- The fixed mark in a compass bowl against which the helmsman reads the card. It shows the boat's bow.
- Datum: the bowl's axis, with heights from its swing axes.
- It stands at the forward side, square to the athwartships swing axis.
- Bowl wall and rim together are solid brass from radius 52 to 55 at height 13.
- Card: radius 48, top at height 9.5. When it tilts, its top edge dips to height 1.3. They must never touch.
- The rim overhangs inward to radius 49.5 above height 15.
- The bowl is white inside and full of petroleum distillate at up to 0.2 bar. Nothing may leak where the mark is fixed.
- The mark should cover little more than 1 degree.
- One per compass, 300 a year.

A bent wire does the whole job. At radius 50.5 a 1 mm wire covers 1.1 degrees, and black paint shows it against the white bowl.

Its straight foot passes through the full 3 mm of wall and rim, which fixes the bearing, and solder seals the hole. Inside, the wire turns down on a 1.5 mm radius, then runs straight for 10 mm to height 1.5. At the card's deepest dip its top edge lies 0.2 mm below the line's end, near enough to read the one against the other. The gap to the card is 2 mm, small enough to keep the reading error down when the helmsman sits off to one side.

The material is brass C260: non-magnetic, easy to bend and easy to solder. The leg has to hang plumb while the foot is soldered, because a twist of 1 degree moves its tip about 0.2 degrees on the card.

CAD program (CadQuery, mm):

```python
"""Lubber line."""

import cadquery as cq

RIM_SKIRT_R = 55
BOWL_IN = 52
LUBBER_D, LUBBER_BEND, LUBBER_Z, LUBBER_L = 1, 1.5, 13, 10  # its foot is pinned through bowl and rim ring, square to the athwartships swing axis

path = (
    cq.Workplane("YZ")
    .moveTo(RIM_SKIRT_R, LUBBER_Z)
    .lineTo(BOWL_IN, LUBBER_Z)
    .tangentArcPoint((-LUBBER_BEND, -LUBBER_BEND), relative=True)
    .line(0, -LUBBER_L)
)

lubber = (
    cq.Workplane("XZ", origin=(0, RIM_SKIRT_R, LUBBER_Z))
    .circle(LUBBER_D / 2)
    .sweep(path)
)

result = lubber
```
